This part joins an artificial foot to its pylon and lets the fitter tilt the pylon 7° each way. 1,500 a year, worn in sweat and rain.

Datum: the ankle bolt's axis in the keel's flat wooden top.
- Keel: a hole 16.5 mm across and 15 mm deep on the axis; two of 8.2 mm, 8 mm deep, 29 mm ahead and behind. The flat is 54 mm wide and runs 37 mm ahead and 45 mm behind. The wood bears about 35 MPa.
- M10 bolt from below, 10 kN; its tip ends 0.4 mm below the datum.
- The pylon's receiver has a hollow seat of 25 mm radius, centred 9.5 mm below the datum. Four M8 screws press on a standard pyramid: 16.8 mm square at its end, 34 mm above that centre, 11.7 mm tall, faces at 14°, widening upwards.

Bending is 100 Nm forwards in a stride and 188 Nm at proof; the twist is 50 Nm.

A dome, an undercut pyramid, a plate and three posts in one piece would mean much milling from a block, so I cast it in wax-pattern moulds and machine only what mates. The steel is 17-4PH aged to H1025: 965 MPa yield, and still tough when wet.

The plate is 70 by 45 mm and 4.5 mm thick. Taken as rigid, with 10 kN on the bolt it tips only at 10 kN × 35 mm = 350 Nm. The 14 mm pilot gives the bolt 13 mm of thread, and the tap runs on past its tip.

Two 8 mm pegs take the twist: 50 Nm / 58 mm = 860 N each, or 15 MPa on the wood. They stand near the plate's ends, away from the dome's foot, where the plate bends most; a 2 mm radius eases that corner.

The pyramid's faces run into a 2.5 mm root radius, which leaves a neck 12.4 mm across. Its corners are turned to 21 mm.

The model, in CadQuery:

```python
"""Foot adapter."""

from math import hypot, radians, sqrt, tan
import cadquery as cq

BOLT_D = 10
DOME_R, DOME_DROP = 25, 9.5  # the centre lies DOME_DROP under the ankle top
DOME_BLEND = 2  # radius at the dome's foot, where the plate bends most
BOSS_TOP, BOSS_W, BOSS_D, BOSS_ANGLE = 34, 16.8, 21, 14  # BOSS_D: over its turned corners
BOSS_ROOT, BOSS_ROOT_R = 22.3, 2.5
PLATE, PLATE_T = (70, 45, 28, 6), 4.5  # length, width, width of the ends, corner radius; under 10 MPa on the keel at push-off; a foam collar grips its edge
PILOT_D = 16
PILOT_L = 14
PEG_D = 8
PEG_L = 7
PEG_SPACING = 58
BOLT_TAP_TOP, BOLT_DRILL_TOP, BOLT_TAP_DRILL = 4.5, 7, 8.5  # the tap runs three pitches past the bolt's tip
LEAD = 0.5  # lead-in chamfers
BOSS_FOOT = sqrt(DOME_R**2 - (BOSS_D / 2) ** 2)
PEGS = [(0, side * PEG_SPACING / 2) for side in (-1, 1)]


def lozenge(length, width, end_width, corner_r, thickness):
    """The adapter's plate: round in the middle, tapering to square ends."""
    r, x, y = width / 2, end_width / 2, length / 2
    k = r / hypot(x, y)
    s = k * sqrt(1 - k**2)
    touch_x, touch_y = x * k**2 + y * s, y * k**2 - x * s
    return (
        cq.Workplane("XY")
        .moveTo(touch_x, touch_y)
        .lineTo(x, y)
        .lineTo(-x, y)
        .lineTo(-touch_x, touch_y)
        .threePointArc((-r, 0), (-touch_x, -touch_y))
        .lineTo(-x, -y)
        .lineTo(x, -y)
        .lineTo(touch_x, -touch_y)
        .threePointArc((r, 0), (touch_x, touch_y))
        .close()
        .extrude(thickness)
        .edges("|Z and (>Y or <Y)")
        .fillet(corner_r)
    )


def boss_half(h):
    """Half the boss's width at a height above the dome's centre."""
    return BOSS_W / 2 - (BOSS_TOP - h) * tan(radians(BOSS_ANGLE))


def dome_point(h):
    """Radius, and height above the ankle top, of the dome at a height above its centre."""
    return sqrt(DOME_R**2 - h**2), h - DOME_DROP


def dome_blend():
    """Where the radius at the dome's foot leaves the dome, and where it meets the plate."""
    h, reach = DOME_DROP + PLATE_T + DOME_BLEND, DOME_R + DOME_BLEND
    return dome_point(h * DOME_R / reach), (sqrt(reach**2 - h**2), PLATE_T)


top, root = BOSS_TOP - DOME_DROP, BOSS_ROOT - DOME_DROP
(foot, run_out), crown = dome_blend(), dome_point(BOSS_FOOT)
turned = (
    cq.Workplane("XZ")
    .moveTo(*crown)
    .lineTo(crown[0], top)
    .lineTo(0, top)
    .lineTo(0, -PILOT_L)
    .lineTo(PILOT_D / 2, -PILOT_L)
    .lineTo(PILOT_D / 2, PLATE_T)
    .lineTo(*run_out)
    .radiusArc(foot, DOME_BLEND)
    .radiusArc(crown, -DOME_R)
    .close()
    .revolve(360, (0, 0, 0), (0, 1, 0))
)
part = lozenge(*PLATE, PLATE_T).union(turned)

# the pyramid's faces with their root radius
flank = (
    cq.Workplane("XZ")
    .polyline([(boss_half(BOSS_ROOT), root), (BOSS_D, root), (BOSS_D, top), (BOSS_W / 2, top)])
    .close()
    .extrude(BOSS_D, both=True)
    .edges("|Y and <X")
    .fillet(BOSS_ROOT_R)
)
for angle in (0, 90, 180, 270):
    part = part.cut(flank.rotate((0, 0, 0), (0, 0, 1), angle))

part = part.union(cq.Workplane("XY").pushPoints(PEGS).circle(PEG_D / 2).extrude(-PEG_L))
part = part.edges("%CIRCLE").filter(lambda e: e.Center().z < -PEG_L + LEAD).chamfer(LEAD)

# M10, blind, for the foot bolt
r, core = BOLT_D / 2, BOLT_TAP_DRILL / 2
bolt_hole = (
    cq.Workplane("XZ")
    .polyline([
        (0, -PILOT_L),
        (r, -PILOT_L),
        (r, BOLT_TAP_TOP),
        (core, BOLT_TAP_TOP),
        (core, BOLT_DRILL_TOP),
        (0, BOLT_DRILL_TOP + core * tan(radians(20))),
    ])
    .close()
    .revolve(360, (0, 0, 0), (0, 1, 0))
)

result = part.cut(bolt_hole)
```
